Two folding arms on one side of a small quadcopter must click into place, open and folded. One part does this for both arms, and each craft has a left and a right set: 400,000 parts a year. Datum: craft centre, left side, mm.
- Fold axes at (23.3, -28) and (21.4, 27.7), nose toward -y. Swings: 113° rearward from 30° ahead of abeam, and 120° forward from 31° behind it.
- Arm roots: 7.2 across, with notches 0.75 deep, floors 1.8 wide and flanks at 60°, placed 62° either side of the arm's back.
- The body offers two 1.8 pegs at (12.4, ±17.5).
- Height between circuit board and body is 2.2; beside the arm roots there is room for 3. Between the arms the body's wall is at x 14.8. Each arm root turns in a shoulder of the body, whose inner wall stands 4.95 from the fold axis; the shoulder stops the arm at both ends of its swing.
- At the rotor, 21 from the fold axis, an arm holds against 2 N and yields by 5 N.
- The part stays loaded in storage for months. The arms are pushed on from below after it is in place.

Months of standing load decide the material: acetal creeps less than ABS and slides well on it. Moulding gives bar, tongues and teeth in one shot.

A bar of 3.2 x 2 mm lies on the two pegs. From each end a tongue 13 to 14 mm long runs to an arm root, tapering from 3.6 to 1.2 mm so that the bending is spread along it. Seated in a notch, the tongue is bent only 0.45 mm; it reaches 1.2 mm just while the arm swings.

Each tooth has a steep flank, 70° or 60°, that holds the arm open, and a gentler one, 37° or 40°, that holds it folded. I expect about 3 N and 2.5 N at the rotor; a test must confirm both.

The teeth lean back at top and bottom, so an arm pushed onto its post cams them aside. The part is symmetrical about its mid-thickness, where the mould parts. Turned over, it serves the right side.

CAD program (CadQuery, mm):

```python
"""Detent spring. The left spring; turned over, it is the right one."""

from math import radians, tan
import cadquery as cq

PLAY = 0.1
SLIP = 2 * PLAY  # on the diameter of what is only put in or glued
FRONT_HINGE = (23.3, -28, -30, 113)
REAR_HINGE = (21.4, 27.7, 31, -120)
ROOT_R = 3.6
NOTCH_DEPTH = 0.75
SPRING_T, SPRING_W, SPRING_EDGE_X, SPRING_PEG_X, SPRING_PEG_Y, SPRING_PEG_D, SPRING_EYE_R = 2, 3.2, 14.7, 12.4, 17.5, 1.8, 2.4
SPRING_PEGS = ((SPRING_PEG_X, -SPRING_PEG_Y), (SPRING_PEG_X, SPRING_PEG_Y))
TONGUE_ROOT, TONGUE_TIP, TONGUE_BLEND = 3.6, 1.2, 1.5
TOOTH_FLANKS = ((0.75, 70), (0.15, 37)), ((0.85, 60), (0.55, 40))  # front, rear
TOOTH_R, TOOTH_L, TOOTH_H, TOOTH_LEAD_IN = 0.3, 1, 2.8, 0.8
SPRING_PRELOAD = 0.45  # the tongues are drawn unbent, so far into the floors of their notches
TOOTH_NOSE = ROOT_R - NOTCH_DEPTH - SPRING_PRELOAD


def lean(height, angle):
    return abs(height) * tan(radians(angle))


def on_hinge(hinge):
    """The frame of an open arm: x runs out along it."""
    return cq.Location((hinge[0], hinge[1], 0), (0, 0, 1), hinge[2])


def tooth_place(hinge):
    """The frame of a detent tooth: x runs out from the hinge through it."""
    return on_hinge(hinge) * cq.Location((0, 0, 0), (0, 0, 1), 180 + hinge[3] / 2)


def wedge(nose, flanks, length, side=1):
    """Corners of a blunt wedge that points to -x; its first flank lies on this side of the x axis."""
    (first, first_slope), (second, second_slope) = flanks
    return [(nose + length, side * (first + lean(length, 90 - first_slope))), (nose, side * first),
            (nose, -side * second), (nose + length, -side * (second + lean(length, 90 - second_slope)))]


def detent_tooth(flanks, side):
    """Both ends lean back, so that the arm's root cams the tooth aside whichever way up the spring lies."""
    end, land, reach = TOOTH_H / 2, TOOTH_H / 2 - TOOTH_LEAD_IN, TOOTH_L + TONGUE_TIP
    corners = wedge(TOOTH_NOSE, flanks, reach + PLAY, side)
    section = cq.Sketch().polygon(corners + corners[:1]).vertices("<X").fillet(TOOTH_R).reset()
    sections = [
        section.moved(cq.Location((retreat, 0, z)))
        for z, retreat in ((-end, TOOTH_LEAD_IN), (-land, 0), (land, 0), (end, TOOTH_LEAD_IN))
    ]
    # its back is cut away to clear the shoulder's wall
    outline = (
        cq.Workplane("XY")
        .polyline(wedge(TOOTH_NOSE - PLAY, flanks, TOOTH_L, side) + [(TOOTH_NOSE + reach, side * TOOTH_R)])
        .close()
        .extrude(end, both=True)
    )
    return cq.Workplane("XY").placeSketch(*sections).loft(ruled=True).intersect(outline)


hinges, sides = (FRONT_HINGE, REAR_HINGE), (-1, 1)
eyes = [cq.Vector(x - PLAY, y, 0) for x, y in SPRING_PEGS]  # the preload draws each eye against its peg

spring = (
    cq.Workplane("XY")
    .center(SPRING_EDGE_X - SPRING_W / 2, 0)
    .rect(SPRING_W, 2 * SPRING_PEG_Y)
    .extrude(SPRING_T / 2, both=True)
)
for hinge, side, eye in zip(hinges, sides, eyes):
    tip_place = tooth_place(hinge) * cq.Location((TOOTH_NOSE + TOOTH_L + TONGUE_TIP / 2, side * TOOTH_R, 0))
    tip = cq.Vector(tip_place.toTuple()[0])
    across = cq.Vector(0, 0, 1).cross((tip - eye).normalized()) * 0.5
    tongue = (
        cq.Workplane("XY")
        .polyline([eye + across * TONGUE_ROOT, eye - across * TONGUE_ROOT,
                   tip - across * TONGUE_TIP, tip + across * TONGUE_TIP])
        .close()
        .extrude(SPRING_T / 2, both=True)
    )
    boss = cq.Workplane("XY").moveTo(eye.x, eye.y).circle(SPRING_EYE_R).extrude(SPRING_T / 2, both=True)
    spring = spring.union(boss).union(tongue)

spring = spring.edges("|Z").filter(lambda e: e.Center().x < SPRING_PEG_X).fillet(TONGUE_BLEND)

for eye, slot in zip(eyes, (PLAY, 3 * PLAY)):
    spring = spring.cut(
        cq.Workplane("XY")
        .moveTo(eye.x, eye.y)
        .slot2D(slot + SPRING_PEG_D + SLIP, SPRING_PEG_D + SLIP, 90)
        .extrude(SPRING_T, both=True)
    )

for hinge, flanks, side in zip(hinges, TOOTH_FLANKS, sides):
    tooth = detent_tooth(flanks, side).val().moved(tooth_place(hinge))
    spring = spring.union(cq.Workplane(obj=tooth))

result = spring
```
